Lay out the bare shape of a small quadcopter's main circuit board. It must also hold the four motors in place while their leads are soldered, before any housing is fitted. We need 200,000 a year.

Positions are from the craft's centre, nose −y, in mm.
- Motors: Ø6.0 cans, upright, at (±17.5, ±17.5), in housing bowls of R3.93.
- Housing walls: four arcs of R16, centred 25.4 out on the axes.
- Screws: Ø1.2, 15.3 out on each diagonal, clamping the board between bosses.
- Tail: a charging socket 4.0 wide ends at y 10.5; the opening at the board's level is 6.0 wide. A switch has Ø0.75 pegs at (±1.5, 7.4).
- Left side: two 0.9 wide ribs at y ±3.8 reach in to x 9.5.
- Nose: a camera, 5 wide, has its flat back at y −9.4.

Height allowed for the bare board is 1 mm. Each motor pulls up with 0.08 N.

The board has to reach all four motors anyway, so it can be the frame. I use 0.8 mm FR4, etched and routed to an X.

Each arm ends in a ring of 3.75 mm radius, which fits the bowl with 0.18 mm around it. The bore is 5.92 mm for a 6.0 mm can. A closed ring would be too stiff for that, so a 1 mm slit on the outer side lets it spring open and grip.

The edges follow the housing's arcs 0.25 mm inside them. That leaves arms 3.4 mm wide at the neck and 3.9 mm at the screws, enough for a 1.4 mm hole with board on both sides. A 5.5 mm tongue runs to y 10.6 and carries the charging socket through the tail, and two 0.9 mm holes locate the switch.

Round notches clear the two ribs; I cut them on both sides of the board's midline at the left edge only. At the nose the curved edge would nearly touch the camera's corners, so it is routed straight, 0.25 mm behind the camera.

The part in FreeCAD (millimetres):

```python
"""Flight board."""

from math import hypot, sqrt
import FreeCAD as App
import Part
from FreeCAD import Vector

SPACING = 35  # from motor to motor
ARM = SPACING / sqrt(2)
WALL = 1.0
FLANK_R, WAIST = 15, 10.4  # each flank is an arc; half the width between two of them
FLANK_AT = WAIST + FLANK_R
POD_R = 4.95
RAMP_Y = 3.8
SCREW_AT = 15.3
SCREW_CLEAR = 1.4
BOARD_T = 0.8
BOARD_GAP = 0.25
RING_R, RING_BORE, RING_SLIT = 3.75, 5.92, 1.0  # slit, so that it springs onto the can
TONGUE_W, TONGUE_END = 5.5, 10.6  # carries the charging socket through the tail
RAMP_NOTCH_R, RAMP_NOTCH_X = 1.2, 10.35
CAMERA_NOTCH_W, CAMERA_NOTCH_R = 7.5, 1  # the nose edge runs straight behind the camera, to clear its corners
CAMERA_W = 5
CAMERA_BACK = 9.4
SWITCH_Y = 7.4
SWITCH_PEGS, SWITCH_PEG_HOLE = [(-1.5, 0), (1.5, 0)], 0.9
PODS = (-45, -135, 135, 45)  # front left, front right, rear right, rear left
FLANKS = (0, 90, 180, 270)


def disc(radius, x=0, y=0):
    return Part.makeCylinder(radius, BOARD_T, Vector(x, y, 0))


def turned(shape, angles):
    """Copies of the shape, turned about the middle of the board."""
    return [shape.rotated(Vector(0, 0, 0), Vector(0, 0, 1), angle) for angle in angles]


def upright_edges(shape):
    return [e for e in shape.Edges if e.BoundBox.ZLength > BOARD_T / 2]


def make_flight_board():
    """The X-shaped board is also the frame: each arm has a screw hole and ends in a slit ring that grips its motor."""
    board = disc(ARM - 2.5).cut(turned(disc(FLANK_R + WALL + BOARD_GAP, FLANK_AT), FLANKS))
    board = board.fuse(turned(disc(RING_R, ARM), PODS)).removeSplitter()

    # the corners where the arms meet the rings
    corners = [
        e for e in upright_edges(board)
        if ARM - RING_R < hypot(e.CenterOfMass.x, e.CenterOfMass.y) < ARM - 2.5
    ]
    board = board.makeFillet(1, corners)

    tongue = Part.makeBox(TONGUE_W, TONGUE_END, BOARD_T, Vector(-TONGUE_W / 2, 0, 0))
    # fills the hollow of the nose flank, so that the camera notch leaves one straight edge
    nose = Part.makeBox(4, CAMERA_W, BOARD_T, Vector(-2, -CAMERA_BACK - 1, 0))
    board = board.fuse([tongue, nose]).removeSplitter()

    cuts = [disc(SWITCH_PEG_HOLE / 2, x, SWITCH_Y + y) for x, y in SWITCH_PEGS]
    cuts += turned(disc(RING_BORE / 2, ARM), PODS)
    cuts += turned(Part.makeBox(POD_R, RING_SLIT, BOARD_T, Vector(ARM, -RING_SLIT / 2, 0)), PODS)
    cuts += [disc(RAMP_NOTCH_R, RAMP_NOTCH_X, y) for y in (RAMP_Y, -RAMP_Y)]
    camera_notch = Part.makeBox(
        CAMERA_NOTCH_W, CAMERA_W, BOARD_T,
        Vector(-CAMERA_NOTCH_W / 2, BOARD_GAP - CAMERA_BACK - CAMERA_W, 0),
    )
    cuts.append(camera_notch.makeFillet(CAMERA_NOTCH_R, upright_edges(camera_notch)))
    cuts += turned(disc(SCREW_CLEAR / 2, SCREW_AT), PODS)
    return board.cut(cuts).removeSplitter()


result = make_flight_board()
Part.show(result)
```
